Each swing arm of a tracked robot's suspension rocks on a fixed post. Two of these bearings go into the arm, one from each side.

The arm is 36 mm thick with a 30 mm bore right through. The post is hard-anodised aluminium, 24.9 mm in diameter after coating. Measured from the arm's middle plane, the stops on the post stand 20.15 mm to each side, and your part must take the side thrust against them.

The arm swings about 18° as the wheels meet bumps, never a full turn. A hard knock puts 3.5 kN on the pivot, shared by the pair. Mud and water get in, and grease is renewed only at overhaul. With 16 in a robot, we need 480 a year.

Short swings under knocks, in dirt, suit a plain bearing better than balls. I use phosphor bronze against the hard-anodised post.

The sleeve is 16 mm long with a 25 mm bore. Half of 3.5 kN on 16 × 25 mm is 4.4 MPa, which is light for bronze. Two sleeves in a 36 mm arm leave a 4 mm ring between them that holds grease.

The outside is 30.06 mm, a press fit in the 30 mm bore. Pressing closes the bore a little, and the 0.1 mm of clearance to the post allows for that. A flange 40 mm across and 2 mm thick takes the side thrust and leaves 0.15 mm of play at each stop. The whole part is turned from bar, with bevels to start it into the arm and onto the post.

The model, in FreeCAD:

```python
"""Bush. Z points out of the arm; z = 0 is the flange's underside, on the arm's face, 18 mm from the arm's middle plane."""

import FreeCAD as App
import Part
from FreeCAD import Vector

JOURNAL, BUSH_D, BUSH_LIP = 25, 30, 2


def spun(points):
    """Revolves a profile of (r, z) about Z."""
    wire = Part.makePolygon([Vector(r, 0, z) for r, z in points + points[:1]])
    return Part.Face(wire).revolve(Vector(0, 0, 0), Vector(0, 0, 1), 360)


a, b = JOURNAL / 2, BUSH_D / 2 + 0.03
result = spun([(a, -16), (b - 0.5, -16), (b, -15.5), (b, 0), (20, 0), (20, BUSH_LIP), (a + 0.5, BUSH_LIP), (a, BUSH_LIP - 0.5)])

Part.show(result)
```
